The overload release of a 3 A fuse is a soldered joint that melts at 138 °C. Design the piece that holds the solder and brings heat and current to it. Zero is the top of a ceramic sleeve, on its axis.

1. The sleeve is 5.9 mm long, with a 2.2 mm bore and a 2.6 mm, 90° countersink on top. The piece must clamp it from both ends.
2. A flat tongue, 1.4 × 0.46 mm, hangs into the solder, down to -2.1. Its arms, 3 mm across, stand on this piece at +0.6.
3. A spring pulls the tongue upwards with 1.05 N. The molten solder must stay put in any position.
4. A 0.6 mm heating wire ends upright beside the piece, centred at x = 2.58, from -0.2 to +0.8, and is welded to it.
5. The assembly later passes an opening of 6.2 mm.
6. Sand below must not reach the solder.
7. 2,000,000 a year at low cost.

Brass conducts, solders and forms cold. Heading puts a wide flange on a thin shank without the waste of turning, which matters at two million a year.

The flange is 5.6 mm across and 0.6 mm thick, so it passes the 6.2 mm opening. One side is cut flat at 2.28 mm from the axis, where the wire's inner face lies, for the weld.

From the top, a blind well 1.6 mm wide and 3 mm deep holds the solder. The tongue's diagonal is 1.47 mm, so it just enters, and 0.3 mm remains under its tip. A small lead widens the mouth to 2.2 mm, still narrower than the arms.

The shank is 2.0 mm. Below the well, 1.2 mm of solid metal shuts out sand. The tip is hollow with a 0.25 mm wall, so it flares easily to 3 mm under the sleeve and takes the spring's pull. A 0.3 mm fillet joins shank and flange.

CAD program (CadQuery, mm):

```python
"""Eyelet."""

from math import hypot
import cadquery as cq

BARRIER_T = 1.2
SLEEVE_L = 4.7
EYELET_D, EYELET_WALL, EYELET_FLOOR, EYELET_R = 2, 0.25, 3.6, 0.3
FLANGE_D, FLANGE_T, FLARE_D = 5.6, 0.6, 3
WELL_D, WELL_DEEP, WELL_LEAD = 1.6, 3, 0.3  # holds the trigger alloy, molten too, any way up
WIRE = 0.6
COIL_R = 2.45
KNEE_R = 0.8
TAIL_X = hypot(COIL_R, KNEE_R)
FLAT_X = TAIL_X - WIRE / 2
reach = SLEEVE_L + BARRIER_T + EYELET_WALL

r, bore = EYELET_D / 2, EYELET_D / 2 - EYELET_WALL
eyelet = (
    cq.Workplane("XZ")
    .moveTo(0, FLANGE_T - WELL_DEEP)
    .lineTo(WELL_D / 2, FLANGE_T - WELL_DEEP)
    .lineTo(WELL_D / 2, FLANGE_T - WELL_LEAD)
    .lineTo(WELL_D / 2 + WELL_LEAD, FLANGE_T)
    .lineTo(FLANGE_D / 2, FLANGE_T)
    .lineTo(FLANGE_D / 2, 0)
    .lineTo(r + EYELET_R, 0)
    .tangentArcPoint((r, -EYELET_R), relative=False)
    .lineTo(r, EYELET_WALL - reach)
    .lineTo(FLARE_D / 2, EYELET_WALL - reach)
    .lineTo(FLARE_D / 2, -reach)
    .lineTo(bore + EYELET_WALL, -reach)
    .tangentArcPoint((bore, EYELET_WALL - reach), relative=False)
    .lineTo(bore, -EYELET_FLOOR)
    .lineTo(0, -EYELET_FLOOR)
    .close()
    .revolve(360, (0, 0, 0), (0, 1, 0))
)

# the coil's tip is welded to this flat
beyond_flat = (
    cq.Workplane("YZ", origin=(FLAT_X, 0, 0))
    .rect(2 * FLANGE_D, 2 * FLANGE_D)
    .extrude(FLANGE_D)
)

result = eyelet.cut(beyond_flat)
```
